A webcam must hang over the middle of an aquarium, 190 mm sideways from the axis of a 20 mm square slotted mast with 1.5 mm corner radii. Webcam, holder and lead pull down with about 0.7 N. One M4 screw into the mast's slot is all there is to hold this part; a box above leaves 12 mm over that screw's axis. The holder is a plate that lies against the part's side with two M3 screws, 12 mm apart and level, centred at the 190 mm. The picture must stay still while the vehicle starts and stops. Two are made a year.

A straight bar does this. I saw 12 x 6 mm 6061-T6 and stand it on edge, so the 12 mm resists sag: 0.7 x 190³ / (3 x 69,000 x 864) = 0.03 mm. Standing 6 mm above the screw's axis, it also clears the box.

A single screw would let the arm swing. A milled rebate, 20.2 mm wide and 1 mm deep, straddles the mast's face. Because it grips only at the rounded corners, it leaves just under 2 degrees of tilt, which is set level before the screw is tightened.

The bar is 215 mm long. It runs 14 mm past the mast's axis, so the rebate has a shoulder on both sides, and 11 mm past the camera's centre, which leaves 5 mm beyond the last hole's axis.

The two M3 holes are tapped through the 6 mm thickness, so the holder needs no nuts. The mast screw has a 4.5 mm hole.

The model, in build123d:

```python
"""Camera arm. A rebate on the mast keeps it within 2 degrees of level until its screw is tight.
The origin is on the mast screw's axis, in the face toward the mast. y is up, z points to the mast, and the camera is toward -x."""

from build123d import *

UP = (Align.CENTER, Align.CENTER, Align.MIN)
CUT = Mode.SUBTRACT
CLEAR = {2.5: 2.9, 3: 3.4, 4: 4.5, 5: 5.5}  # clearance holes by thread
PROFILE = 20
ARM_H = 12
ARM_T = 6
ARM_REBATE = 1
ARM_TAIL = 14
CAMERA_REACH = 190
HOLDER_W = 22
HOLDER_SCREWS = 12
ARM_SEAT = PROFILE + 0.2
ARM_END = CAMERA_REACH + HOLDER_W / 2
ARM_HOLES = [-CAMERA_REACH + s * HOLDER_SCREWS / 2 for s in (-1, 1)]

with BuildPart() as part:
    with Locations((ARM_TAIL, 0)):
        Box(ARM_END + ARM_TAIL, ARM_H, ARM_T, align=(Align.MAX, Align.CENTER, Align.MAX))
    with Locations((0, 0, -ARM_REBATE)):
        Box(ARM_SEAT, ARM_H, ARM_REBATE, align=UP, mode=CUT)
    Hole(CLEAR[4] / 2)
    with Locations([(x, 0) for x in ARM_HOLES]):
        Hole(3 / 2)

result = part.part
```
